The patient's hand closes round a rubber-covered bar, 20 mm across outside, on a wrist exerciser. Design the rigid core of that bar; 500 are needed a year. It stands between the arms of an open steel yoke whose inner faces are 118 mm apart. An M4 x 12 countersunk screw enters on the bar's axis through each 4 mm arm. The rubber should be at least 2.5 mm thick to feel soft. A hand may push sideways at mid length with up to 155 N, and the core also has to tie the yoke's open ends together. It's wiped with disinfectant, and its weight swings with the hand.

A 20 mm grip with 2.5 mm of rubber leaves at most 15 mm for the core. I take 14 mm aluminium bar, which gives a 3 mm cover and keeps the swinging weight down.

Solid bar is ample. Treated as resting freely on the yoke's arms, it bends with 155 x 118 / 4 = 4,600 N mm, which makes 17 MPa. A tube with a 2 mm wall would save about 20 g of the core's 48 g, but need plugs for the end screws.

Both ends are faced to a length of 118 mm, so the screws pull the yoke's arms against square shoulders and close the frame. Each end is tapped M4 for 10 mm; the screw enters 8 mm past the arm, so it never bottoms. A 0.5 mm chamfer at each end helps the rubber on. Turning, drilling and tapping from bar is all it needs.

CAD program (build123d, mm):

```python
"""Grip core."""

from math import hypot
from build123d import *

YOKE_T = 4
YOKE_H = 126
GRIP_CORE_D = 14
GRIP_L = YOKE_H - 2 * YOKE_T
PITCH = {2: 0.4, 3: 0.5, 4: 0.7, 5: 0.8, 6: 1, 8: 1.25}


def chamfered(outline):
    """A turned outline as (diameter, z) corners; a third number breaks that corner at 45 degrees."""
    corners = []
    for k, (d, z, *edge) in enumerate(outline):
        if not edge:
            corners.append((d, z))
        for other in (outline[k - 1], outline[(k + 1) % len(outline)]) if edge else ():
            share = edge[0] / hypot((other[0] - d) / 2, other[1] - z)
            corners.append((d + (other[0] - d) * share, z + (other[1] - z) * share))
    return corners


def half_section(outline):
    with BuildSketch(Plane.XZ) as section:
        with BuildLine():
            Polyline([(d / 2, z) for d, z in chamfered(outline)], close=True)
        make_face()
    return section.sketch


def turned(outline):
    with BuildPart() as piece:
        revolve(half_section(outline), Axis.Z)
    return piece.part


def tap_drill_depth(d, depth):
    return depth + 3 * PITCH[d]


def tapped_hole(d, depth):
    """What drill and tap take out below z = 0: the thread at its major diameter, the core hole, the drill's point."""
    core, drilled = d - PITCH[d], tap_drill_depth(d, depth)
    return turned([(0, 0), (d, 0), (d, -depth), (core, -depth), (core, -drilled), (0, -drilled - 0.18 * core)])


def facing(origin, z_dir, x_dir=None):
    return Location(Plane(origin, x_dir=x_dir, z_dir=z_dir))


GRIP_CORE_OUTLINE = [(0, 0), (GRIP_CORE_D, 0, 0.5), (GRIP_CORE_D, GRIP_L, 0.5), (0, GRIP_L)]
GRIP_THREAD = 10

with BuildPart() as core:
    revolve(half_section(GRIP_CORE_OUTLINE), Axis.Z)
    with Locations((0, 0, GRIP_L), facing((0, 0, 0), (0, 0, -1))):
        add(tapped_hole(4, GRIP_THREAD), mode=Mode.SUBTRACT)

result = core.part
```
